A small robot car needs a top plate that carries its control board at the rear and a user's load at the front. One per car, 1,000 a year, used indoors. Positions are from the car's middle, x forward, y left.

- It rests on M3 pillars at (±26, ±28) and on end walls at x = ±74. The walls are 2.5 mm thick, with 5 mm tenons at y = ±12 that come up through the plate.
- The board, 69 x 60 mm and centred at x = -41.5, stands on M3 spacers at (-64.3, -24.1), (-63, 24.1), (-12.2, -19) and (-12.2, 8.9).
- Eight 1.2 mm leads drop loosely through the plate around (-10, -3.5), and two 1.6 mm leads at (-46, -30).
- Ahead of x = 31 it carries 3 N on a bare area of at least 40 x 30 mm, where users fix parts of their own.
- A straight tool must reach screws below it at x = 44.5 and 65.5, y = ±29.

The screws at y = ±29 decide the outline. The plate is 78 mm wide under the board, then sweeps in on a 15 mm radius to a nose 36 mm wide, which leaves all four front screws open from above.

It is laser-cut from 2.5 mm acrylic. The nose spans 48 mm from pillars to end wall. With 3 N over its first pair of spare holes, the moment of 33 N mm on 32 mm³ gives about 1 MPa.

Six spare holes, four of 2.5 mm and two of 3.2 mm, take users' parts. The leads drop through a 17 x 16 mm window with 3 mm corners, which leaves 2.8 mm of sheet beside the nearest spacer hole. The battery leads have a 6 mm hole. Pillar and spacer holes are 3.2 mm, and the tenon slots have 0.2 mm of play for cement. There is also a 17 mm round port at x = 14.5.

CAD program (CadQuery, mm):

```python
"""Upper deck."""

import math
import cadquery as cq

SIDES = (-1, 1)
M3_CLEAR = 3.2
SHEET = 2.5
DECK_END = 77.5  # half the length
NOSE_Y = 18  # half the width of the nose and the end plates
CORNER_R = 2.5
POST_X = 26
POST_Y = 28
POSTS = [(i * POST_X, j * POST_Y) for i in SIDES for j in SIDES]
UPPER_Y, UPPER_FRONT = 39, 30.5  # wide part of the upper deck
UPPER_REAR_R, UPPER_ARCH_R = 12, 15
PORT_X, PORT_D = 14.5, 17
WINDOW_AT, WINDOW_L, WINDOW_W, WINDOW_R = (-10, -3.5), 17, 16, 3  # way down for the motor leads
LEAD_HOLE_AT, LEAD_HOLE_D = (-46, -30), 6  # way up for the battery leads
SPARE_HOLES = [(26, 15, 2.5), (43.5, 12, 2.5), (64, 12, M3_CLEAR)]  # x, y to each side, diameter
END_X = 74  # middle of each end plate
TENON_Y, TENON_W, TENON_PLAY = 12, 5, 0.2  # set in both decks with gap-filling acrylic cement
SHIELD_X = -41.5
SHIELD_HOLES = [(-22.8, -24.1), (-21.5, 24.1), (29.3, -19), (29.3, 8.9)]  # Arduino Uno pattern
SPACERS = [(SHIELD_X + x, y) for x, y in SHIELD_HOLES]


def corners(body, *places):
    """The body's upright edges at these places, in all four quadrants."""
    return body.edges("|Z").filter(
        lambda e: any(math.dist((abs(e.Center().x), abs(e.Center().y)), (abs(x), y)) < 0.01 for x, y in places)
    )


TENONS = [(i * END_X, j * TENON_Y) for i in SIDES for j in SIDES]

half = [(-DECK_END, UPPER_Y), (UPPER_FRONT, UPPER_Y), (UPPER_FRONT, NOSE_Y), (DECK_END, NOSE_Y)]
deck = cq.Workplane("XY").polyline([(x, -y) for x, y in half] + half[::-1]).close().extrude(SHEET)
deck = corners(deck, half[0]).fillet(UPPER_REAR_R)
deck = corners(deck, half[2]).fillet(UPPER_ARCH_R)
deck = corners(deck, half[1], half[3]).fillet(CORNER_R)

window = (
    cq.Workplane("XY", origin=(*WINDOW_AT, 0))
    .rect(WINDOW_L, WINDOW_W)
    .extrude(SHEET)
    .edges("|Z")
    .fillet(WINDOW_R)
)
tenon_slots = (
    cq.Workplane("XY")
    .pushPoints(TENONS)
    .rect(SHEET + TENON_PLAY, TENON_W + TENON_PLAY)
    .extrude(SHEET)
)
deck = deck.cut(window).cut(tenon_slots)

deck = (
    deck.faces(">Z")
    .workplane(origin=(0, 0, 0))
    .pushPoints(POSTS + SPACERS)
    .hole(M3_CLEAR)
    .pushPoints([(PORT_X, 0)])
    .hole(PORT_D)
    .pushPoints([LEAD_HOLE_AT])
    .hole(LEAD_HOLE_D)
)
for x, y, d in SPARE_HOLES:
    deck = deck.pushPoints([(x, y), (x, -y)]).hole(d)

result = deck
```
